In the electronics bay of a cleaning robot, one cover must enclose a power converter and also carry a radio antenna clear of the metal around it; 150 a year. The converter is 42 × 112 × 46 mm, stands on a steel tray and gives off at most 15 W on average. Its cables arrive at the long side that faces the robot's middle, 12 to 19 mm above the tray and within 31 mm of the converter's middle. An aluminium deck lies from 39.5 to 47.5 mm above the tray with a window of 54 × 136 mm round the converter, the antenna is a flat 30 × 90 × 5 mm sticker that must sit at least 15 mm above the deck, and the shell begins 91 mm above the tray, with a floor of sheet steel from 93.5 mm up.

The converter is taller than the deck's level, so the cover passes up through the window: 50 × 132 mm with 2 mm of gap all round, and 52 mm high. The walls are 2.5 mm. A boss in each corner takes a thread-forming screw from under the tray.

Most heat leaves downward, into the 2.5 mm steel tray that the converter is screwed to. The cable opening is 70 mm wide and 27 mm high, but the converter stands 1.5 mm behind that wall, too close for much air to rise. In the tray the heat spreads over some 0.03 m²; at 8 W/m²K from both faces, 15 W warm it by 15 / (2 × 0.03 × 8) = 31 K. The converter must be rated for a base that much warmer than the air in the bay, and needs heat-conducting paste under it. Three 22 × 24 mm windows in the top let out the warm air above it. Eight pillars hold a shallow dish 14 mm above them, so the antenna doesn't block the way out.

The dish's floor is 69 mm above the tray, which puts the antenna 21.5 mm above the aluminium and its top 19.5 mm below the shell's steel. Between the two it is open only to the sides, so its reception has yet to be measured with the shell on. A 9 mm rim protects it, and the whole ends at 78 mm, below the shell.

Printing in PA12 makes box, pillars and dish in one piece without a tool, and nylon lets radio waves through.

The model, in build123d:

```python
"""Right box. Covers the 24 V converter; the dish on its pillars holds the antenna above the deck."""

from build123d import *

SIDES = (-1, 1)
PILOT = 2.7  # for a 3.5 thread-forming screw
RIGHT_BOX = (161, 107, 50, 132, 52)
ADD = Mode.ADD
CUT = Mode.SUBTRACT


def raised(sketch, a, b, mode=ADD, along="z", taper=0):
    """Extrudes a sketch. Its two axes are x, y along z; y, z along x; and x, z along y."""
    plane, way = {"z": (Plane.XY, 1), "x": (Plane.YZ, 1), "y": (Plane.XZ, -1)}[along]
    extrude(plane.offset(way * a) * sketch, amount=abs(b - a), dir=plane.z_dir * way * (1 if b > a else -1), taper=taper, mode=mode)


def panes(spots, width, height, r=0):
    with BuildSketch() as sketch:
        with Locations(*spots):
            RectangleRounded(width, height, r) if r else Rectangle(width, height)
    return sketch.sketch


def pane(u0, u1, v0, v1, r=0):
    return panes([((u0 + u1) / 2, (v0 + v1) / 2)], abs(u1 - u0), abs(v1 - v0), r)


def block(u0, u1, v0, v1, a, b, r=0, mode=ADD, along="z"):
    raised(pane(u0, u1, v0, v1, r), a, b, mode, along)


def rounds(spots, d, a, b, mode=ADD, along="z"):
    with BuildSketch() as sketch:
        with Locations(*spots):
            Circle(d / 2)
    raised(sketch.sketch, a, b, mode, along)


def holes(spots, d, a, b, along="z"):
    rounds(spots, d, a, b, CUT, along)


def top_edges(part):
    return part.faces().sort_by(Axis.Z)[-1].outer_wire().edges()


def box_screws(width, length):
    return [(s * (width / 2 - 5), k * (length / 2 - 5)) for s in SIDES for k in SIDES]


def hollow_box(width, length, high):
    """A box, open at z = 0, with a screw boss in each corner."""
    with BuildPart() as part:
        block(-width / 2, width / 2, -length / 2, length / 2, 0, high, r=5)
        chamfer(top_edges(part), 1)
        block(-width / 2 + 2.5, width / 2 - 2.5, -length / 2 + 2.5, length / 2 - 2.5, 0, high - 2.5, r=2.5, mode=CUT)
        rounds(box_screws(width, length), 8.5, 0, high - 2)
        holes(box_screws(width, length), PILOT, 0, min(14, high - 3))
    return part.part


_, _, width, length, high = RIGHT_BOX
with BuildPart() as part:
    add(hollow_box(width, length, high))
    raised(panes([(x, y) for x in (-18, 18) for y in (-54, -18, 18, 54)], 7, 9, 1.5), high - 1, high + 14)
    block(-width / 2, width / 2, -length / 2, length / 2, high + 14, high + 26, r=2)
    block(-width / 2 + 4, width / 2 - 4, -length / 2 + 4, length / 2 - 4, high + 17, high + 26, r=2, mode=CUT)
    raised(panes([(0, y) for y in (-36, 0, 36)], 22, 24, 3), high - 3, high, CUT)
    raised(panes([(0, 12)], 70, 30, 4), -width / 2, -width / 2 + 3, CUT, "x")

result = part.part
```
